This arm carries the right drive wheel of an outdoor robot and swings 5.4° up and 7.2° down. Positions are from the axle.

- Pivot: 160 mm ahead, 35.5 below. Two plain bushes, 14 mm outside with 1 mm flanges, run between lugs 13 mm apart.
- Wheel gearbox: 70 mm pilot, 96 mm flange against the inner face, six M5 on 84 mm.
- Two 30 mm cross tubes, 62 mm ahead and behind, 31.5 below, join it to the opposite arm.
- A 30 mm spring seat stands 52 mm above, held by a central M5 screw.
- Rubber stops, 20 mm across, on a floor plate that lies 17.5 to 23.5 mm above the axle and is open for the arm from 115 mm ahead to 72 behind: the lower one's face at 7.5 mm, 107 behind; the upper one's at 33.5 mm, 85 behind.
- Load: 430 N up at the wheel, 46 mm outboard of the gearbox's seat.
- Wet, gritty. 30 a year.

Everything the arm meets lies in one plane, so it is a flat plate: 10 mm S235, laser-cut. With two bush flanges that makes 12 mm between lugs 13 apart. It also leaves 2.5 mm of steel on each side of the M5 thread tapped into the top edge for the spring seat.

Directly over the axle the plate reaches 52 mm up, and about the same down, so the whole 96 mm gearbox flange has a face to sit on. Behind the axle it splits into two tails that fork round the floor plate. Their faces are cut at the swing's end angles, so each lies flat on its rubber stop.

The tube holes are 30.2 mm, for a weld fit. Their edges come within 19 mm of the 70 mm pilot bore, and welding would pull that bore out of round. It is therefore cut undersize and bored to H7 after welding. Zinc plating follows, with this bore and the reamed bush bore plugged: 8 µm of zinc on the wall would close the pilot bore by 0.016 mm, over half of its H7 band of 0.03. The bare pilot bore is greased when the gearbox goes in.

CAD program (build123d, mm):

```python
"""Right swing arm."""

import math
from build123d import *

PLATE_Z = 100
PLATE_T = 6
PLATE_TOP = PLATE_Z + PLATE_T
THICK = 10
WHEEL_D = 165
AXLE_Z = WHEEL_D / 2
PIVOT_X, PIVOT_Z, BUMP, DROOP = -160, 47, 5.4, 7.2  # 15 up and 20 down at the wheel
ARM_EYE_R = 17
ARM_NOTCH = 56
SEAT_RISE = 52
SEAT_FLAT = (-30, 22)
CROSS_X = 62
CROSS_Z = 51
CROSS_D = 30
CROSS_WALL = 6
BUMP_X, DROOP_X, BUFFER_D, BUFFER_H = 107, 85, 20, 10  # under and on the floor plate
BUSH_D = 14
SLOT_PLAY = 0.2
GEAR_D = 70
GEAR_PCD = 84
CLEAR = {3: 3.4, 4: 4.5, 5: 5.5, 6: 6.6, 8: 9, 10: 11}  # ISO 273 clearance holes
PITCH = {3: 0.5, 4: 0.7, 5: 0.8, 6: 1, 8: 1.25, 10: 1.5}  # ISO 261 coarse threads
SIDES = (-1, 1)  # left, right


def sin(degrees):
    return math.sin(math.radians(degrees))


def cos(degrees):
    return math.cos(math.radians(degrees))


def tan(degrees):
    return math.tan(math.radians(degrees))


def ring_of(pcd, count, start=0):
    """Places on a pitch circle."""
    return [(pcd / 2 * cos(start + k * 360 / count), pcd / 2 * sin(start + k * 360 / count)) for k in range(count)]


def frame(origin, z_dir, x_dir=None):
    return Plane(origin=origin, z_dir=z_dir, x_dir=x_dir).location


def nearest(sketch, point):
    return min(sketch.vertices(), key=lambda v: math.hypot(v.X - point[0], v.Y - point[1]))


def outline(points, radius=0):
    """A closed outline with rounded corners."""
    turn = sum(a[0] * b[1] - a[1] * b[0] for a, b in zip(points, [*points[1:], points[0]]))
    with BuildSketch(mode=Mode.PRIVATE) as shape:
        Polygon(*(points if turn > 0 else points[::-1]), align=None)
        if radius:
            fillet(shape.vertices(), radius)
    return shape.sketch


def half_section(profile):
    """The half section (radius, z) of a turned piece, ready to revolve about z."""
    return Plane.XZ * outline(profile)


def blind_thread(d, depth):
    """The room of a tapped hole that goes down from z = 0: the thread, its core hole and the drill's point."""
    core, drilled = (d - PITCH[d]) / 2, depth + 2 * PITCH[d]
    with BuildPart(mode=Mode.PRIVATE) as hole:
        revolve(half_section([(0, 0), (d / 2, 0), (d / 2, -depth), (core, -depth), (core, -drilled), (0, -drilled - core * tan(31))]), Axis.Z)
    return hole.part


PIVOT = (PIVOT_X, PIVOT_Z - AXLE_Z)  # from the axle
GEAR_SCREWS = ring_of(GEAR_PCD, 6)
SEAT_THREAD = 9.5
CROSS_BARS = [(end * CROSS_X, CROSS_Z - AXLE_Z) for end in SIDES]  # from the axle


def tangent_point(centre, radius, point, way):
    """Where a line from the point touches a circle: way 1 anticlockwise from the point, -1 clockwise."""
    angle = math.atan2(point[1] - centre[1], point[0] - centre[0]) + way * math.acos(radius / math.dist(centre, point))
    return (centre[0] + radius * math.cos(angle), centre[1] + radius * math.sin(angle))


def make_left_swing_arm():
    """About the axle, with z outward. Its two tails fork round the floor plate, and lie flat on their buffers at the ends of the swing."""
    bump, droop = PLATE_Z - BUFFER_H - PIVOT_Z, PLATE_TOP + BUFFER_H - PIVOT_Z
    low_tip, high_tip = (x - PIVOT_X + BUFFER_D / 2 for x in (BUMP_X, DROOP_X))
    belly, boss = PIVOT[1] - ARM_EYE_R, CROSS_BARS[1][1] + CROSS_D / 2 + CROSS_WALL
    swung = lambda u, v, a: (PIVOT[0] + u * cos(a) - v * sin(a), PIVOT[1] + u * sin(a) + v * cos(a))
    low_tail = [swung(u, v, -BUMP) for u, v in ((low_tip, bump - 16), (low_tip, bump), (low_tip - BUFFER_D - 3, bump))]
    high_tail = [swung(u, v, DROOP) for u, v in ((high_tip - 42, droop), (high_tip, droop), (high_tip, droop + 14), (high_tip - 52, droop + 18))]
    edge = [(CROSS_X + 8, belly), *low_tail, (CROSS_X + 10, boss), (ARM_NOTCH, boss), *high_tail, *[(x, SEAT_RISE) for x in SEAT_FLAT[::-1]]]
    with BuildPart() as arm:
        with BuildSketch() as shape:
            add(outline([(PIVOT[0], belly), *edge, tangent_point(PIVOT, ARM_EYE_R, edge[-1], 1)]))
            fillet([nearest(shape, p) for p in edge], 3)
            with Locations(PIVOT):
                Circle(ARM_EYE_R)
                Circle(BUSH_D / 2, mode=Mode.SUBTRACT)  # reamed in line with the other arm's
            for places, d in (([(0, 0)], GEAR_D), (GEAR_SCREWS, CLEAR[5]), (CROSS_BARS, CROSS_D + SLOT_PLAY)):
                with Locations(*places):
                    Circle(d / 2, mode=Mode.SUBTRACT)
        extrude(amount=THICK)
        with Locations(frame((0, SEAT_RISE, THICK / 2), (0, 1, 0))):
            add(blind_thread(5, SEAT_THREAD), mode=Mode.SUBTRACT)
    return arm.part


with BuildPart() as arm:
    add(mirror(make_left_swing_arm(), Plane.YZ, mode=Mode.PRIVATE))

result = arm.part
```
